On the M8 x 1 thread of a small ball screw, something has to clamp two bearing inner rings against a shoulder and stay put under 1.8 kN of thrust, constant reversing and a rare overrun at 3 kN. From the bearing's face, the inner ring is 8 to 12.4 mm in diameter with a shield just outside it, the support's lip with a 17 mm bore reaches out 1.5 mm, and a coupling bored out to 17 mm starts at 4 mm and has its floor at 5.3 mm. It is tightened to 4 N m before the coupling goes on, then locked with a key from above through the open gap between 1.5 and 4 mm; 1,500 a year, indoors, lightly greased.

There is 5.3 mm of length, so this is a thin nut, 5 mm long with five turns of the fine thread. At 4 N m it pulls about 4 / (0.2 × 0.008) = 2.5 kN, which keeps the rings clamped under 1.8 kN. An overrun's 3 kN may ease them off the shoulder for a moment, but the thread bears it: 3,000 / (π × 6.9 × 5) = 28 MPa in shear.

I slice it from free-cutting hexagon bar, 14 mm across flats. Its corners, about 16.2 mm, turn freely inside the 17 mm bores. A nose 12 mm in diameter and 0.4 mm high bears on the inner ring alone and keeps the rest off the shield. Nose and thread are cut in one chucking; a nose out of square would bend the screw.

A radial M3 hole takes a brass-tipped set screw, which locks the thread without scarring it. The hole's centre is 2.75 mm from the bearing, the middle of the open gap, where the key reaches it. The finished nut is blackened.

The part in OpenSCAD (millimetres):

```openscad
// Locknut. M8 x 1; its nose bears on the inner ring only.
//
// z = 0 is the end toward the coupling; the bearing's face is at z = 5.

$fn = 96;
eps = 0.01;

EDGE = 0.3;  // how far outside the flats the bevel on the corners starts
B698 = [8, 19, 6, 11.5, 3.2];  // another bearing on the same screw; only its 8 mm bore is used here
JOURNAL_D = B698[0];
// a thin nut with five threads
LOCKNUT_L = 5;
LOCKNUT_FLATS = 14;
LOCKNUT_NOSE = 0.4;
LOCKNUT_NOSE_D = 12;
SET_SCREW = 3;
SET_SCREW_Z = 2.25;

r = LOCKNUT_FLATS / 2;
bore = JOURNAL_D / 2;
body = LOCKNUT_L - LOCKNUT_NOSE;

// A solid of revolution about z from [radius, z] points.
module turned(outline) {
    rotate_extrude()
        polygon(outline);
}

module nut() {
    difference() {
        intersection() {
            linear_extrude(LOCKNUT_L)
                circle(r / cos(30), $fn = 6);
            turned([
                [bore, 0],
                [r + EDGE, 0],
                [r + EDGE + 2, 2 * tan(30)],
                [r + EDGE + 2, body],
                [LOCKNUT_NOSE_D / 2, body],
                [LOCKNUT_NOSE_D / 2, LOCKNUT_L],
                [bore, LOCKNUT_L]
            ]);
        }
        translate([0, 0, SET_SCREW_Z])
            rotate([-90, 0, 0])
                cylinder(d = SET_SCREW, h = r + eps);
    }
}

nut();
```
